Between two links of a robot's wrist runs an open slot 1.0 mm wide, and a loose ring is wanted to fill most of it, so that chips and fingernails stay out and the painted housing never rubs on bare metal. The ring lies on the end face of one link, round a shoulder of Ø71 that rises 0.7 from that face; the other link's housing, whose end face begins at Ø72.6, turns past the far side of the slot at up to 180°/s, and both skins are Ø76. It carries no load, must run dry from 0 to 50 °C, and is needed 18,000 times a year.

The ring may be touched by a part moving at π × 0.038 = 0.12 m/s, with no grease, so it is PTFE. It is turned and parted off from tube. The parting cut, some 1.5 wide, takes more than the ring itself, but tube spares the core of Ø71 that bar or sheet would waste.

Its thickness of 0.75 fills three quarters of the slot. The housing's end face begins at Ø72.6, outside the shoulder, so if the slot ever closes, the housing meets PTFE before metal. The ring also stands 0.05 above the shoulder, but nothing depends on that. In normal running 0.25 stays free and the ring causes no drag.

The bore is Ø71.2, an easy fit round the shoulder, which keeps the ring in place without glue. The outside is Ø74.6, which is 0.7 a side inside the skins. The play round the shoulder is 0.1 a side, so at 20 °C a ring of Ø75.8 that lies off centre would be just flush. But PTFE grows by some 0.4% between 20 and 25 °C alone, where its crystals change. At 50 °C it has grown by 0.7% and the aluminium links by 0.07%. The play is then 0.32 a side, and the edge of a Ø75.8 ring could stand out by 0.46, where it may catch a sleeve or a cloth. At Ø74.6 the edge stays 0.14 inside the skins at 50 °C too. This leaves the slot open at its rim to a depth of 0.7, or 0.8 where the ring lies off centre; behind that, only 0.25 of its width is free.

The part in build123d (millimetres):

```python
"""Slide ring."""

from math import acos, dist, tan
from types import SimpleNamespace as Sizes
from build123d import *

STATOR_BOND = 0.05  # the stator is bought to size, so its epoxy line goes into the bore
PITCH = {2.5: 0.45, 3: 0.5, 4: 0.7, 5: 0.8, 6: 1, 8: 1.25, 12: 1.75}
SHOULDER_R = 35.5
SLIDE_RING_THICK = 0.75
LARGE = Sizes(
    name="Large", r=58, wall=3.5, blend=10, bottom=-60, joint=-66.5, rim=40, slant=21,
    crown=68, crown_tilt=7, crown_round=9, bead=1.8, cap_wall=2.2, post_r=49.5, posts={45: 25, 135: 20, 225: 20, 315: 25},
    # size 25 gear unit
    # A stock unit has its inner bolts on 77; this one is ordered with them on 72, inside the coupling
    gear_r=55, gear_face=-52, gear_seat=-20, pitch_r=32, ring_r=41, ring_width=10, hat=3, screw=4,
    gear_circle=51, gear_screws=12, gear_screw=30, out_circle=36, out_screws=16, out_screw=25, out_grip=7, flange_back=-64.5,
    seal_r=50, seal_width=5, o_ring_r=46.8, shaft_seal_r=24,
    # motor, shaft and bearings
    stator_r=42.5, gap_r=31.5, stack=16, winding=5.5, stator_rim=2.2, rotor_bore=18, phases="WWVVUU", phase_amps=10, lead="AWG18",
    journal_r=15, cam_r=16.5, shaft_r=19, shaft_bore=12.5, bearing_r=21, bearing_width=7, tube_r=10, tube_bore=7.5,
    # The wave spring (free height, N a mm) preloads the bearings with 90 N, and with 65 to 115 N at the limits of its room
    wave_spring=(3.8, 50),
    # Brake: the disc spring (sheet, free and fitted height) presses with 147 N, so the star slips at 2.1 N m: 211 N m at the axis, and 168 after 0.3 of wear
    hub_r=17.5, clutch_r=23, disc_spring=(0.55, 1.35, 0.75), star_root=24.5, star_tip=31, star_tooth=6, star_round=3.5, brake_at=270,
    # From full speed the star strikes the catch with 2 kN; the bearing plate's screws (thread, length, degrees beside each standoff) grip 3 kN
    catch_d=5, guide=10, solenoid_r=42, plate_screw=(4, 12, 10), dowel_at=216,
    # Encoders: the master track has 64 pole pairs of 2.56
    sensor="iC-MU", pole_pairs=64, master_r=26.1, encoder_r=28, reader_hole=(9, 8.5), reader_at=90, reader="Encoder reader board", set_screw_at=180,
    # board
    board_r=53, board_hole=23, port_notch=(40, 48), notch_r=36, tie_r=46, bush_height=17, pin_window=(20, 7),
    sockets={"port": (0, 33, 11), "motor": (0, 33, -11), "tube": (90, 22, 0), "reader": (90, 32, 0), "brake": (270, 32, 0), "port bus": (0, 33, 24), "tube bus": (0, 18, 4)},
    rated=108, peak=150)
SMALL = Sizes(
    name="Small", r=38, wall=3, blend=8, bottom=-45.3, joint=-46.3, rim=23, slant=24,
    crown=55, crown_tilt=0, crown_round=8, bead=1.4, cap_wall=2, post_r=30.5, posts={60: 20, 180: 20, 300: 20},
    # size 14 gear unit
    gear_r=35, gear_face=-40.5, gear_seat=-20, pitch_r=18, ring_r=25, ring_width=6, hat=2.4, screw=3,
    gear_circle=32, gear_screws=8, gear_screw=20, out_circle=22, out_screws=8, out_screw=16, out_grip=5, flange_back=-54.3,
    seal_r=31, seal_width=4, o_ring_r=28.8, shaft_seal_r=15,
    # motor, shaft and bearings
    stator_r=25, gap_r=17.5, stack=8, winding=4, stator_rim=1.6, rotor_bore=10, phases="WVU", phase_amps=2, lead="AWG22",
    journal_r=8.5, cam_r=9.5, shaft_r=11, shaft_bore=6.5, bearing_r=13, bearing_width=5, tube_r=6, tube_bore=3.5,
    # The wave spring preloads the bearings with 35 N, and with 23 to 46 N at the limits of its room
    wave_spring=(3.5, 23),
    # Brake: the disc spring presses with 43 N, so the star slips at 0.36 N m: 36 N m at the axis, and 22 after 0.3 of wear
    hub_r=10, clutch_r=13.5, disc_spring=(0.25, 0.85, 0.45), star_root=13.5, star_tip=16.5, star_tooth=4, star_round=0.8, brake_at=240,
    # The star strikes with 0.6 kN, and the bearing plate's screws grip 1.4 kN
    catch_d=4, guide=7, solenoid_r=23, plate_screw=(3, 10, 14), dowel_at=167,
    # Encoders: the master track has 32 pole pairs of 3
    sensor="iC-MU150", pole_pairs=32, master_r=15.3, encoder_r=17, reader_hole=(8, 7), reader_at=120, reader="Wrist reader board", set_screw_at=195,
    # board
    board_r=34, board_hole=15, port_notch=(25, 32), notch_r=25, tie_r=29, bush_height=15, pin_window=(14, 5.5),
    sockets={"port": (0, 19, 5), "motor": (0, 18.5, -8.5), "tube": (180, 13, -2), "reader": (120, 20.5, 0), "brake": (240, 21, 0), "port bus": (0, 20, 16), "tube bus": (225, 13.5, 0)},
    rated=11, peak=28)
PLATE_THICK = 4
GREASE_WALL = 1
GREASE_RECESS = 1.3
STANDOFF = 18
HEAT_PLATE_THICK = 2
BOARD_WASHER = 0.5
BOARD_THICK = 1.6
STAR_Z = 3.2
STAR_THICK = 1.5
LINING = 0.5
THRUST_THICK = 0.8
THRUST_Z = STAR_Z - LINING - THRUST_THICK
HALL_ROWS = 3.6
CATCH_CLEAR = 0.5
for m in (LARGE, SMALL):
    m.inner = m.r - m.wall
    m.race_face = m.gear_face + m.ring_width + 1
    m.cam_top, m.stator_seat = m.gear_face + m.ring_width - 0.5, m.stator_r + STATOR_BOND
    m.stack_z = m.gear_seat + GREASE_WALL + 1 + m.winding
    m.winding_top = m.stack_z + m.stack + m.winding
    m.lead_r = (m.stator_r - m.stator_rim + m.gap_r + 1.3) / 2
    m.lead_exit = m.lead_r + 1.3
    m.deck = m.winding_top + 2.5
    m.plate = m.deck + PLATE_THICK
    m.front_bearing, m.rear_bearing = m.gear_face - m.bearing_width, m.plate - 1.5 - m.bearing_width
    m.grease_wall_r, m.tip_r, m.sensor_r = m.ring_r + 2.5, m.tube_r - 1, m.master_r - HALL_ROWS / 2
    m.spring_z, m.clutch_top = m.plate + THRUST_Z - m.disc_spring[2], m.plate + STAR_Z + STAR_THICK + LINING
    m.grease_wall_z, m.catch_length = m.gear_seat + GREASE_RECESS - GREASE_WALL, m.solenoid_r - m.star_tip - CATCH_CLEAR
    m.heat_plate = m.plate + STANDOFF
    m.board = m.heat_plate + HEAT_PLATE_THICK + BOARD_WASHER
    m.board_top = m.board + BOARD_THICK
    m.tie_post = (m.tie_r, m.sockets["port"][2] + 4, m.plate)
LARGE.trough, SMALL.trough = (4, 14), (3, 9.5)  # cored round the stator: the sleeve's wall, and the depth


def corners(points):
    """A closed outline (r, z, break) with its corners broken: a positive break is a chamfer, a negative one a radius.
    Gives (r, z, radius of the arc that ends there; positive where it turns left)."""
    out = []
    for before, here, after in zip(points[-1:] + points[:-1], points, points[1:] + points[:1]):
        size, p = here[2] if len(here) > 2 else 0, Vector(here[:2])
        if not size:
            out.append((p.X, p.Y, 0))
            continue
        u, v = (Vector(before[:2]) - p).normalized(), (Vector(after[:2]) - p).normalized()
        back = size if size > 0 else -size / tan(acos(u.dot(v)) / 2)
        a, b = p + u * back, p + v * back
        out += [(a.X, a.Y, 0), (b.X, b.Y, 0 if size > 0 else size if u.cross(v).Z > 0 else -size)]
    return out


def half_section(points):
    """The sketch of a round piece, to be revolved about z."""
    line = corners(points)
    with BuildSketch(Plane.XZ) as sketch:
        with BuildLine():
            for a, b in zip(line[-1:] + line[:-1], line):
                if b[2]:
                    RadiusArc(a[:2], b[:2], -b[2])
                elif dist(a[:2], b[:2]) > 1e-6:
                    Line(a[:2], b[:2])
        make_face()
    return sketch.sketch


def ring(inner, outer, low, high, edge=0):
    return [(inner, low, edge if inner else 0), (outer, low, edge), (outer, high, edge), (inner, high, edge if inner else 0)]


def bores(holes):
    """The solids that holes take away; threads are plain, at their major diameter."""
    cuts = []
    for h in holes:
        mouth = Plane(Vector(h.at) - Vector(h.along) * 0.01, z_dir=h.along)
        core = h.d - (h.pitch or PITCH[h.d]) if h.tap else h.d
        cuts.append(Solid.make_cylinder(core / 2, h.depth + 0.01, mouth))
        if h.tap:
            cuts[-1] = cuts[-1].fuse(Solid.make_cylinder(h.d / 2, h.tap + 0.01, mouth))
        if h.sink:
            cuts[-1] = cuts[-1].fuse(Solid.make_cone(h.sink / 2 + 0.01, 1, h.sink / 2 - 0.99, mouth))
    return cuts


def slide_ring_section():
    """Its outside leaves room for PTFE's growth up to 50 degrees, with the ring off centre."""
    return ring(SHOULDER_R + 0.1, SMALL.r - 0.7, 0, SLIDE_RING_THICK)


section = slide_ring_section()
holes = ()

with BuildPart() as piece:
    revolve(half_section(section), Axis.Z)
    if holes:
        add(bores(holes), mode=Mode.SUBTRACT)

result = piece.part
```
